- Seals the clean-air joint between a robot vacuum's removable bin and the fixed duct to its blower.
- Duct mouth: flat frame, 64 mm wide, from 55 to 69.5 mm above the floor. Its opening is 60 mm wide, from 59.9 to 67.5 mm.
- Bin face: flat and parallel, 3 mm from the duct when the bin is home. Its opening is 58 mm wide at the same height.
- The bin arrives square to the joint, by hand, thousands of times. A latch holds it, so the seal must push back gently.
- Ceiling at 70.5 mm. Suction up to 3,000 Pa, dry filtered air.
- 30,000 a year.

The bin closes square to the joint, so nothing rubs and a plain flat gasket will do. Soft foam 4 mm thick is squeezed to 3 mm, a quarter of its thickness. That takes up small errors in the bin's position without a hard push on the latch.

It is die cut to 66 × 15 mm with a 58 × 7.65 mm opening, which matches the bin's port so that no foam hangs in the stream. The border is 4 mm at the sides and 4.85 mm below. Above it is only 2.5 mm, since the ceiling is near. Not all of it seals: the foam reaches 1 mm past the duct's frame at each side and 0.5 mm above it, and another 1 mm at each side lies over the duct's wider opening. That leaves 2 mm squeezed at the sides and 2 mm above, and this is where a leak would start.

The gasket is bonded to the duct, where it is out of the way when the owner washes the bin.

The model, in FreeCAD:

```python
"""Duct gasket. Y is the height above the floor; Z runs through the foam, from the bin's side at 0 to the duct's."""

import FreeCAD as App
import Part
from FreeCAD import Vector

WALL = 2
BLOWER_TOP = 52
FOAM_FITTED = 3
DUCT_Z = BLOWER_TOP + FOAM_FITTED
DUCT_HALF = 32
BIN_SEAM = 55
BIN_TOP = 69.5
BIN_DECK = BIN_SEAM + WALL
GASKET_T = 4
FILTER_SEAL_FITTED = 1.35
FLANGE_Z = BIN_DECK + FILTER_SEAL_FITTED
FLANGE_TOP = FLANGE_Z + 1.5
LID_Z_UNDER = BIN_TOP - WALL
PORT_HALF = 29


def pad(x0, x1, y0, y1, z0, z1, r):
    """Extrudes a rounded rectangle from z0 to z1."""
    box = Part.makeBox(x1 - x0, y1 - y0, z1 - z0, Vector(x0, y0, z0))
    return box.makeFillet(r, [e for e in box.Edges if e.BoundBox.ZLength > (z1 - z0) / 2])


outer = pad(-DUCT_HALF - 1, DUCT_HALF + 1, DUCT_Z, BIN_TOP + 0.5, 0, GASKET_T, 1)
port = pad(-PORT_HALF, PORT_HALF, FLANGE_TOP, LID_Z_UNDER, 0, GASKET_T, 1)

result = outer.cut(port)
Part.show(result)
```
